Cover wanted for a flat cable that wraps round the outside of a moving bracket, where hands and sleeves could catch it.

Take the bracket's rear face and underside as zero. The bracket is 54 wide, and its lower rear corner has a radius of 10. The cable is 9 wide and 1.2 thick; it comes from the front along the underside, turns up round that corner and climbs the rear face. It must lie loosely, so keep 1.5 clear of the bracket all the way. Two M3 threads sit in the rear face, 19 up and 20 either side of the middle.

The underside part dips into a slot of a fixed beam, whose lower edge is 5.5 below the bracket. The beam's rear face lies 12 forward of the bracket's. An arm passes over at 26 up. There is no load beyond a knock. 400 a year.

Between the cable and the slot's edge there is little height, so the cover has to be thin and still take a knock. I use 0.8 mm stainless 304, laser cut, tumbled and rolled to one bend.

The inner radius is 11.5, the bracket's 10 plus the 1.5 gap, so the cable has the same room round the corner as on the flats. Under the bracket the sheet's lower face lies 2.3 down, which leaves 3.2 to the slot's edge. It runs 14 forward from the rear face, so the cable is already inside the slot where the cover ends.

Upward it stops at 24, 2 under the passing arm. It is as wide as the bracket, 54. Two 3.4 mm holes take the screws, with 1.5 mm shim rings behind them to hold the gap.

CAD program (build123d, mm):

```python
"""Cable guard. Covers the flat cable on its way round the hook, which is the moving bracket.

The bracket's rear face lies at y = 92 and its underside at z = 67; x = 0 is its middle, and +y points to the rear.
"""

import math
from build123d import *

CLEAR = {2: 2.4, 2.5: 2.9, 3: 3.4, 4: 4.5, 5: 5.5}
HOOK_W, HOOK_Y, HOOK_Z, HOOK_R = 54, (66, 81.5, 92), (67, 77, 91.5, 100.5), 10
GUARD_T, GUARD_GAP, GUARD_Y, GUARD_TOP, GUARD_SCREWS = 0.8, 1.5, 78, 91, [(-20, 86), (20, 86)]
WAY = {"+X": (1, 0, 0), "-X": (-1, 0, 0), "+Y": (0, 1, 0), "-Y": (0, -1, 0), "+Z": (0, 0, 1), "-Z": (0, 0, -1)}
HANGING = (Align.CENTER, Align.CENTER, Align.MAX)


def facing(way, point, x_dir=None):
    """A place on a face that looks that way."""
    return Location(Plane(point, x_dir=WAY[x_dir] if x_dir else None, z_dir=WAY[way]))


def on(way, *points):
    return Locations(*[facing(way, p) for p in points])


def bore(d, depth, lead=0):
    Cylinder(d / 2, depth, align=HANGING, mode=Mode.SUBTRACT)
    if lead:
        Cone(d / 2, d / 2 + lead, lead, align=HANGING, mode=Mode.SUBTRACT)


def outline(points, mode=Mode.ADD):
    Polygon(*points, align=None, mode=mode)


y, z, r = HOOK_Y[2] + GUARD_GAP, HOOK_Z[0] - GUARD_GAP, HOOK_R + GUARD_GAP
with BuildPart() as guard:
    with BuildSketch(Plane.YZ) as side:
        outline([(GUARD_Y, z - GUARD_T), (y + GUARD_T, z - GUARD_T), (y + GUARD_T, GUARD_TOP), (y, GUARD_TOP), (y, z), (GUARD_Y, z)])
        fillet(side.vertices().filter_by(lambda v: math.dist((v.X, v.Y), (y + GUARD_T, z - GUARD_T)) < 0.01), r + GUARD_T)
        fillet(side.vertices().filter_by(lambda v: math.dist((v.X, v.Y), (y, z)) < 0.01), r)
    extrude(amount=HOOK_W / 2, both=True)
    with on("+Y", *[(x, y + GUARD_T, h) for x, h in GUARD_SCREWS]):
        bore(CLEAR[3], GUARD_T)

result = guard.part
```
